Chips that stay between the teeth spoil the next cut. A wire wheel brush, 50 mm across, 8 wide and with a 6 mm bore, is to clean the saw blade just after it leaves the stock. The blade itself should turn the brush, since there is no other drive. Please design the bracket that carries it.

The bracket mounts on the right-hand blade guide. Measure from the blade's middle and from the guide's side rollers. The guide's flat rear side lies 20 mm behind the blade, with an M5 thread 24 mm up and 21 mm past the rollers, the way the blade runs. The teeth point down and end 9.5 mm below the middle. A guard plate hangs 20 mm in front of the blade, and the brush must not touch it. The brush turns on an M6 screw 25 mm long, with nuts.

It works in coolant and flying chips. 1,200 a year.

A brush whose axle lies along the blade would be scraped but never turned; one with its axle square to the blade would roll along and hardly wipe. I set the axle 20 degrees off the blade's line. Then sin 20 = 0.34 of the blade's speed turns the brush, and the rest draws the teeth through the wires.

One bend gives this angle. The strip lies flat on the guide's side, parallel to the blade, and its lower tab is bent by 110 degrees, 20 more than square. So the part is laser cut from 2 mm DC01, bent once and powder coated against the coolant.

The tab's 6.2 mm hole lies 34.2 mm below the blade's middle, or 24.7 below the tooth tips. The brush's middle stands 6 mm behind the blade, so its 25 mm radius ends just short of them. Below the guide the strip steps sideways.

Swung toward the cut on its one M5 screw, the bracket brings the wires to the teeth.

CAD program (OpenSCAD, mm):

```openscad
// Brush bracket. Holds the chip brush askew under the teeth, which turn it.

$fn = 96;

BRACKET_T = 2;
BRUSH_Z = -34.2;
BRUSH_BEND = 110;
SEAT_HALF = 20;
GUARD_HOLE = [-21, 24];
FLANGE = 16;
CORNER_R = 3;
eps = 0.01;

x = GUARD_HOLE[0];
z = GUARD_HOLE[1];

function polar(r, angle, centre = [0, 0]) = centre + r * [cos(angle), sin(angle)];

module plate_outline() {
    r = CORNER_R;
    offset(r) offset(delta = -r) offset(-r) offset(delta = r)
        polygon([[x - 12, BRUSH_Z - 8], [x, BRUSH_Z - 8], [x, 6], [x + 6, 14], [x + 6, z + 6],
                 [x - 5.5, z + 6], [x - 5.5, 14], [x - 12, 6]]);
    // The corner at the bend stays sharp.
    translate([x - r, BRUSH_Z - 8]) square(r);
}

module plate() {
    translate([0, -SEAT_HALF, 0]) rotate([90, 0, 0]) linear_extrude(BRACKET_T)
        difference() {
            plate_outline();
            translate(GUARD_HOLE) circle(d = 5.5);
        }
}

// Bent sheet, seen along the bend, with the bend's axis at the origin.
module flange_section(t, angle, length) {
    steps = 40;
    end = angle - 90;
    polygon([
        [-eps, -2 * t],
        for (i = [0 : steps]) polar(2 * t, -90 + angle * i / steps),
        polar(length, angle, polar(2 * t, end)),
        polar(length, angle, polar(t, end)),
        for (i = [steps : -1 : 0]) polar(t, -90 + angle * i / steps),
        [-eps, -t]
    ]);
}

module flange() {
    translate([x, -SEAT_HALF + BRACKET_T, BRUSH_Z - 8])
        difference() {
            linear_extrude(FLANGE) flange_section(BRACKET_T, BRUSH_BEND, FLANGE);
            // Brush axle
            rotate(BRUSH_BEND - 90) translate([BRACKET_T - eps, 8, 8]) rotate([0, 90, 0])
                cylinder(d = 6.2, h = BRACKET_T + 2 * eps);
        }
}

union() {
    plate();
    flange();
}
```
